Two of these, half a turn apart, rock the legs of a walking toy. Distances are outward from the toy's middle plane, along the crank shaft.

- The shaft is 3 mm hexagon steel and ends at 23 mm. It must be gripped without a separate fastener.
- The gear case offers a plastic bearing of about 8.2 mm bore, ending at 21.85 mm. Inside it, a gear hub or driver ends at 13 mm.
- The leg's lever is 3 mm thick, from 24.3 to 27.3 mm, with a slot 7.2 mm wide. It needs a throw of 2.5 mm.
- Speed: 56 turns a minute.
- Worst load: 30 N at an ankle 112 mm below the hip. The slot is 22 mm above the hip, so the crank sees 153 N.
- Quantity: 200,000 a year.

The 153 N load acts outside the last bearing, so I keep the overhang short and the pin thick. The pin is an eccentric 7 mm across and 3.3 mm long. With a 3 mm core hole its bending stress is about 153 × 1.7 / 32.5 = 8 MPa.

It is one acetal moulding: journal, web and eccentric together. Acetal slides well in the case and in the lever's slot. The 8 mm journal runs from 13 to 22 mm, so its inner end also locates the part beside it. A 2.1 mm web joins it to the eccentric.

The hexagon socket is 10 mm deep and slightly undersize, 2.9 mm at its floor, for a press fit. A flared mouth leads the shaft in. The six flats also let the second crank go on exactly half a turn from the first. The core hole keeps the eccentric from sinking as it cools.

CAD program (CadQuery, mm):

```python
"""Leg crank. Its pin is a stout eccentric."""

import math
import cadquery as cq

DRAFT = math.tan(math.radians(0.8))  # bosses, ribs and bores


def polar(radius, angle, about=(0, 0)):
    return about[0] + radius * math.cos(math.radians(angle)), about[1] + radius * math.sin(math.radians(angle))


LEVER_X, LEVER_T = 25.8, 3  # middle and thickness of the leg's lever and link
HEX = 3
LEG_SHAFT_L = 46
LEG_JOURNAL = (8, 13, 22)
LEG_THROW = 2.5
ECCENTRIC_D = 7


def wrap(plane, a, b, inset=0.0):
    """The outline of a band laid anticlockwise round two circles (x, radius) on the X axis, moved inward by inset."""
    (xa, ra), (xb, rb) = a, b
    angle = math.degrees(math.acos((ra - rb) / (xb - xa)))
    ra, rb = ra - inset, rb - inset
    return (
        plane.moveTo(*polar(ra, angle, (xa, 0)))
        .threePointArc((xa - ra, 0), polar(ra, -angle, (xa, 0)))
        .lineTo(*polar(rb, -angle, (xb, 0)))
        .threePointArc((xb + rb, 0), polar(rb, angle, (xb, 0)))
        .close()
    )


def peg(at, d, z0, z1, draft=DRAFT):
    """A round boss or hole that is d across at z0 and narrows toward z1."""
    h = abs(z1 - z0)
    return cq.Workplane(obj=cq.Solid.makeCone(d / 2, d / 2 - draft * h, h, cq.Vector(at[0], at[1], z0), cq.Vector(0, 0, z1 - z0)))


def turned(profile, at=(0, 0)):
    """A profile (r, z) revolved about Z."""
    return cq.Workplane("XZ", origin=(at[0], at[1], 0)).polyline(profile).close().revolve(360, (0, 0, 0), (0, 1, 0))


def hexagon(flats, z0, z1, draft=0.0):
    """A hexagonal prism that is flats across at z0, with corners on the X axis; a negative draft widens it toward z1."""
    corners = 2 / math.sqrt(3)
    return (
        cq.Workplane("XY", origin=(0, 0, z0))
        .polygon(6, flats * corners)
        .workplane(offset=z1 - z0)
        .polygon(6, (flats - 2 * draft * abs(z1 - z0)) * corners)
        .loft(ruled=True)
    )


def crank(journal, shaft, throw, pin_d, face, tip):
    """Z is the distance from the middle of the robot. Its journal runs in the gear case, and its web ends at face."""
    (d, start, web), r = journal, pin_d / 2
    body = turned([(0, start), (d / 2 - 0.4, start), (d / 2 - 0.009 * (web - start), start + 0.3), (d / 2, web), (0, web)])

    circles = (0, d / 2 + 1), (throw, r + 0.9)
    cheek = wrap(cq.Workplane("XY", origin=(0, 0, web)), *circles).workplane(offset=face - web)
    cheek = wrap(cheek, *circles, inset=DRAFT * (face - web)).loft(ruled=True)

    pin = turned([(0, face - 1), (r, face - 1), (r - 0.05, tip - 0.3), (r - 0.4, tip), (0, tip)], (throw, 0))

    return (
        body.union(cheek)
        .union(pin)
        .cut(hexagon(HEX - 0.1, shaft / 2, start, -0.004))
        .cut(peg((0, 0), 4, start, start + 0.55, 1))
    )


face, tip = LEVER_X - LEVER_T / 2 - 0.2, LEVER_X + LEVER_T / 2 + 0.1

result = crank(LEG_JOURNAL, LEG_SHAFT_L, LEG_THROW, ECCENTRIC_D, face, tip).cut(
    peg((LEG_THROW, 0), ECCENTRIC_D - 4, tip, face + 0.4)
)
```
